Background: this closes the rear of a motor housing and is taken off to reach the angle sensor. All positions are from the shaft axis, y sideways and z up.

- Four M5 threads at y ±35, z ±57, each in a metal land.
- Housing face: y ±67.3, z −67.3 to 70.5. A soft gasket about 5 mm wide runs round the opening, 1.5 mm thick in a recess 1 mm deep, and pushes back at up to 0.1 MPa.
- Keep tool access from behind to M10 bolts at ±58.3, ±58.3 (13 mm radius) and to M8 screws at y ±62.5, z ±37.5 (9 mm radius).
- Parts inside stay 3 mm below the housing face.
- The cover must be earthed through its screws.
- IP54, black like the motor; 3,000 a year.

Nothing inside reaches the housing face, so the cover can be flat sheet with no forming. I use 5052-H32 aluminium, 3 mm thick. The gasket pushes with about 0.5 N/mm along each long side, and over the 114 mm between screws the plate bows by about 0.1 mm. The gasket's sides run 30 mm outside the screws, which adds about 0.13 mm, so the cover lifts there by about 0.2 mm. That leaves 0.3 mm of the gasket's 0.5 mm squeeze, and it stays pressed all round.

The outline follows the housing, with two flutes in each corner. They leave about 16 mm beside the M10 bolts and 9.9 mm beside the M8 screws, so tools reach both with the cover on.

Four 5.5 mm holes take the M5 screws. Laser cutting makes the fluted outline without a blanking tool. After deburring the cover is painted, with the screw seats masked so that the heads touch bare metal and carry the earth.

The model, in OpenSCAD:

```openscad
// Rear cover. Here x is sideways and y is up, from the shaft axis; z = 0 is the outer face, and z runs toward the motor.

$fn = 96;

DRAFT = 1.5;
CLEAR_5 = 5.5;
FRAME = 141;
NOTCH = 44.5;
NOTCH_R = 13;
EDGE_R = 1.5;
HOUSING_L = 98;
HOUSING_PLATE = 6;
SIDE_DRAFT = 2;
FLUTE_Y = 54;
FLUTE_Z = 30;
FLUTE_R = 8;
COVER_T = 3;
COVER_SCREWS = [for (i = [1, -1], j = [1, -1]) [i * 35, j * 57]];
eps = 0.01;

// A square with rounded corners, its low corner at [y, z], in each of the four quadrants.
module corner_cuts(y, z, radius) {
    for (i = [0, 1], j = [0, 1])
        mirror([i, 0]) mirror([0, j])
            translate([y + radius, z + radius])
                offset(r = radius) square(FRAME - 2 * radius);
}

// The housing's outline at a depth behind its plate: each corner has a second flute, for a screw.
module fluted_outline(depth, top = FRAME / 2) {
    side = FRAME / 2 - depth * tan(SIDE_DRAFT);
    inward = depth * tan(DRAFT);
    offset(r = EDGE_R) offset(delta = -EDGE_R)
        difference() {
            translate([-side, -side]) square([2 * side, top + side]);
            corner_cuts(NOTCH - inward, NOTCH - inward, NOTCH_R + inward);
            corner_cuts(FLUTE_Y - inward, FLUTE_Z - inward, FLUTE_R + inward);
        }
}

difference() {
    linear_extrude(COVER_T) fluted_outline(HOUSING_L - HOUSING_PLATE);
    for (p = COVER_SCREWS)
        translate([p[0], p[1], -eps]) cylinder(h = COVER_T + 2 * eps, d = CLEAR_5);
}
```
